Design the upper half of the swivelling carrier for a robot sweeper's two drive wheels. The datum is the swivel's axis at the robot's underside, z up, in mm. The axle lies along y at z 5: its 4.6 journal runs from y 7.3 to 8.8, and its 2.0 tail is free from y −10.8 to −13.3. The wheels are 22 across and 5 wide, at y 11.8 and −7.8. A cover closes the carrier at z 5 with two screws from below. The robot's opening has a radius of 21.2. A greased thrust washer, 6.4 inside and 11 outside, has its lower face at z 18.5; above it a sleeve, 6.4 narrowing to 6.2, runs from z 19 to 28.8. A 3 mm spindle, whose upper end runs in the lid of the gearbox above, passes down the axis to a pinion whose hub ends at z 12.7. The swivel carries 2 N and must turn freely without limit. Annual quantity: 200,000.

The carrier splits at the axle's height, so the axle with its wheels can be laid in. This half is an ABS cup with a radius of 20.3 mm and 1.4 mm walls. It clears the robot's opening by about 1 mm outside and the tyres' corners by about 1 mm inside. Its roof is at z 18.

The journal is moulded on the roof and rises to z 28.5, tapered like the sleeve so that the play is the same all along. Round its foot, a land only 8.6 mm across carries the washer. At a friction of 0.1, 2 N on a mean radius of 3.75 mm resists with just 0.75 N·mm, so the weight hardly brakes the swivel.

The spindle's bore is narrow only at its foot, 3.2 mm, where it acts as the bearing. That foot ends at z 12.85 and takes the pinion's thrust. Two ribs hold half seats for the axle, and screw bosses stand at x ±13, clear of the wheels.

CAD program (OpenSCAD, mm):

```openscad
// Turret.

$fn = 96;

RIB_DRAFT = 0.6;
PILOT_D = 2.1;
BOSS_D = 5.5;
RUN_D = 2.2;
LEAD_IN = 0.3;
IDLER_Z = 4;
IDLER_D = 20;
RIDE_HEIGHT = IDLER_D / 2 - IDLER_Z;
TURRET_R = 20.3;
TURRET_Z1 = 18;
TURRET_WALL = 1.4;
JOURNAL_D = 6;
JOURNAL_Z1 = 28.5;
LAND_D = 8.6;
WASHER_Z = 18.5;
TURRET_SCREWS = [[13, 0], [-13, 0]];
WHEEL_D = 22;
OUTER_WHEEL_Y = 11.8;
WHEEL_HUB_L = 6;
AXLE_Z = WHEEL_D / 2 - RIDE_HEIGHT;
BEARING_T = 1.3;
AXLE_FLOAT = 0.2;
TAIL_BEARING_Y = -12.2;
HUB_D = 4.6;
PINION_HUB = 7.7;
CROWN_HUB = OUTER_WHEEL_Y - WHEEL_HUB_L / 2;
JOURNAL_Z0 = AXLE_Z + PINION_HUB + 0.15;
SPINDLE_D = 3;
eps = 0.01;

function slope(angle) = tan(angle);

function unit(v) = v / norm(v);

// The arc that rounds corner p between its neighbours a and b, as a list of points
function rounded(a, p, b, radius, steps = 16) =
    let (
        u = unit(a - p),
        v = unit(b - p),
        half = acos(u * v) / 2,
        centre = p + unit(u + v) * radius / sin(half),
        from = p + u * radius / tan(half) - centre,
        to = p + v * radius / tan(half) - centre,
        sweep = 180 - 2 * half
    )
    [for (i = [0 : steps])
        centre + (from * sin(sweep * (1 - i / steps)) + to * sin(sweep * i / steps)) / sin(sweep)];

// A drafted round post from its root at z0 to its tip at z1, d across at the tip.
module post(d, z0, z1, angle = RIB_DRAFT) {
    h = abs(z1 - z0);
    root = d / 2 + h * slope(angle);
    translate([0, 0, min(z0, z1)])
        cylinder(h = h, r1 = z1 > z0 ? root : d / 2, r2 = z1 > z0 ? d / 2 : root);
}

module rod(d, z0, z1) {
    translate([0, 0, min(z0, z1)])
        cylinder(h = abs(z1 - z0), d = d);
}

// A drafted pilot hole for a tapping screw, rising from its mouth at z1.
module pilot(z0, z1) {
    post(PILOT_D + 0.05 - 2 * (z0 - z1) * slope(RIB_DRAFT), z1 - eps, z0);
    post(PILOT_D - 0.1, z1 - eps, z1 + LEAD_IN + 0.1, 45);
}

// A screw boss, cored down to the wall that it stands on.
module boss(z0, z1) {
    difference() {
        post(BOSS_D, z0 + eps, z1);
        pilot(z0 + 2 * eps, z1);
    }
}

// Two ribs from the roof at z, with half seats for the axle's journal and for its tail.
module axle_seats(z) {
    tip = BEARING_T / 2;
    root = tip + (z - AXLE_Z) * slope(RIB_DRAFT);
    for (seat = [[CROWN_HUB - (BEARING_T + AXLE_FLOAT) / 2, HUB_D + 0.2], [TAIL_BEARING_Y, RUN_D]])
        difference() {
            intersection() {
                translate([0, seat[0], 0])
                    rotate([90, 0, 90])
                        linear_extrude(height = 2 * TURRET_R, center = true)
                            polygon([[-tip, AXLE_Z], [tip, AXLE_Z], [root, z], [-root, z]]);
                cylinder(h = TURRET_Z1, r = TURRET_R - TURRET_WALL + 0.3);
            }
            translate([0, seat[0], AXLE_Z])
                rotate([90, 0, 0])
                    cylinder(h = 2 * BEARING_T, d = seat[1], center = true);
        }
}

w = TURRET_WALL;
top_r = TURRET_R - 0.3;
roof = TURRET_Z1 - TURRET_WALL;

module shell() {
    foot_in = [TURRET_R - w, AXLE_Z];
    foot_out = [TURRET_R, AXLE_Z];
    top = [0, TURRET_Z1];
    ceiling = [0, roof];
    rotate_extrude($fn = 240)
        polygon(concat(
            [foot_in, foot_out],
            rounded(foot_out, [top_r, TURRET_Z1], top, 1.5),
            [top, ceiling],
            rounded(ceiling, [top_r - w, roof], foot_in, 0.4)
        ));
}

module turret() {
    difference() {
        union() {
            shell();
            // The land for the thrust washer is small and greased like the journal: the body swivels freely, and both tyres bear
            rod(LAND_D, TURRET_Z1 - eps, WASHER_Z);
            intersection() {
                post(JOURNAL_D, WASHER_Z - eps, JOURNAL_Z1);
                post(JOURNAL_D - 2 * LEAD_IN, WASHER_Z - 1, JOURNAL_Z1, 45);
            }
            post(JOURNAL_D, roof + eps, JOURNAL_Z0);
        }
        // The spindle runs in the narrow foot of this bore, and in the gearbox's lid
        post(SPINDLE_D + 0.2, JOURNAL_Z1 + eps, JOURNAL_Z0);
        post(SPINDLE_D + 0.2, JOURNAL_Z0 - eps, JOURNAL_Z0 + LEAD_IN, 45);
    }
    axle_seats(roof + eps);
    for (p = TURRET_SCREWS)
        translate(p)
            boss(roof, AXLE_Z);
}

turret();
```
